- Outer upright of a glazed cabinet door, 700 high; it carries the door on two concealed hinges. 6,000 a year, for left and right doors.
- Datums: the door's outer edge, front face and mid-height.
- Hinges: standard 35 mm cups up to 12.5 deep, 250 above and below the middle, 3 to 6 from the edge. Each has two 3.5 mm screws 48 apart, 6 further in than the cup's centre.
- Rails at both ends: shoulders 50 from the edge in front and 43 from it behind. Tenons are 5.8 thick, 43 wide and 20 long, with their front 8 back.
- Pane: edge 44.5 from the outer edge, with a 1.5 rubber block beside it. Tape, glass and stop fill 8 to 20 back.
- Cross bar at mid-height: a lap 30 wide, 6.8 long and 4 thick, corners 3.5 in radius, its rear face 8 back.
- A child on the door pulls each hinge with about 210 N.

Pine, sawn to 50 × 20 × 700, has room for cup and glass side by side. The cup starts 4 from the outer edge and ends at 39; the rebate starts at 43, so 4 of wood stays between them. A bore 13 deep leaves 7 in front, and the hinge doesn't show.

The rebate is 7 wide and leaves a lip 8 thick. It runs through from end to end, one straight cut. The mortises are 6 wide and 21 deep, which leaves room for glue. They are open at the stile's ends and round inside, as the cutter leaves them.

At mid-height a seat 4 deep in the back of the lip takes the cross bar, so the joint shows in front only as a seam. Pilot holes place the hinge screws.

Everything is symmetrical about mid-height, so the same stile, turned over, serves the other door. The front edges are rounded by 1.5.

CAD program (CadQuery, mm):

```python
"""Hinge stile."""

import cadquery as cq

DOOR_HEIGHT = 700
STILE = 50
MUNTIN = 30
DOOR_EASE = 1.5
DOOR, LIP, REBATE = 20, 8, 7  # thickness; the lip in front of the glass, and its width
MORTISE = 6
MORTISE_DEPTH = 21
LAP, LAP_RADIUS = 4, 3.5  # half laps at the muntins' ends
GLUE_ROOM = 0.2  # beside a tenon or a lap
CUP = 35
CUP_DEPTH = 13
CUP_EDGE = 4
CUP_SCREWS = 48
CUP_SCREW_OFFSET = 6
HINGE_SPACING = 500
SCREW, CUP_SCREW, LONG_SCREW = 3, 3.5, 4
PILOTS = {SCREW: 2, CUP_SCREW: 2.4, LONG_SCREW: 2.8}
SHORT_PILOT_DEPTH = 15
BOTH = (-1, 1)
TENON_WIDTH = STILE - REBATE
CUP_X = CUP_EDGE + CUP / 2


def bore(diameter, depth, points):
    """Holes in the back face, at points x, z."""
    return (
        cq.Workplane("XZ", origin=(0, DOOR, 0))
        .pushPoints(points)
        .circle(diameter / 2)
        .extrude(depth)
    )


def lap_seat(x, z):
    """The seat for a muntin's end behind the edge at x, z."""
    return (
        cq.Workplane("XZ", origin=(x, LIP, z))
        .rect(2 * REBATE, MUNTIN + GLUE_ROOM)
        .extrude(LAP)
        .edges("|Y")
        .fillet(LAP_RADIUS)
    )


def stile():
    """Upright, with its outer edge at x = 0 and the glass toward +x."""
    rebate = cq.Workplane("XY", origin=(STILE, LIP, 0)).box(
        2 * REBATE, DOOR, DOOR_HEIGHT, centered=(True, False, True)
    )
    mortises = (
        cq.Workplane("YZ", origin=(TENON_WIDTH - MORTISE_DEPTH, LIP + MORTISE / 2, 0))
        .pushPoints([(0, k * (DOOR_HEIGHT - TENON_WIDTH) / 2) for k in BOTH])
        .slot2D(TENON_WIDTH + MORTISE, MORTISE, 90)
        .extrude(MORTISE_DEPTH)
    )
    return (
        cq.Workplane("XY")
        .box(STILE, DOOR, DOOR_HEIGHT, centered=(False, False, True))
        .faces("<Y")
        .edges()
        .fillet(DOOR_EASE)
        .cut(rebate)
        .cut(mortises)
        .cut(lap_seat(STILE, 0))
    )


part = stile()
for z in (-HINGE_SPACING / 2, HINGE_SPACING / 2):
    part = part.cut(bore(CUP, CUP_DEPTH, [(CUP_X, z)]))
    part = part.cut(
        bore(
            PILOTS[CUP_SCREW],
            SHORT_PILOT_DEPTH,
            [(CUP_X + CUP_SCREW_OFFSET, z + k * CUP_SCREWS / 2) for k in BOTH],
        )
    )

result = part
```
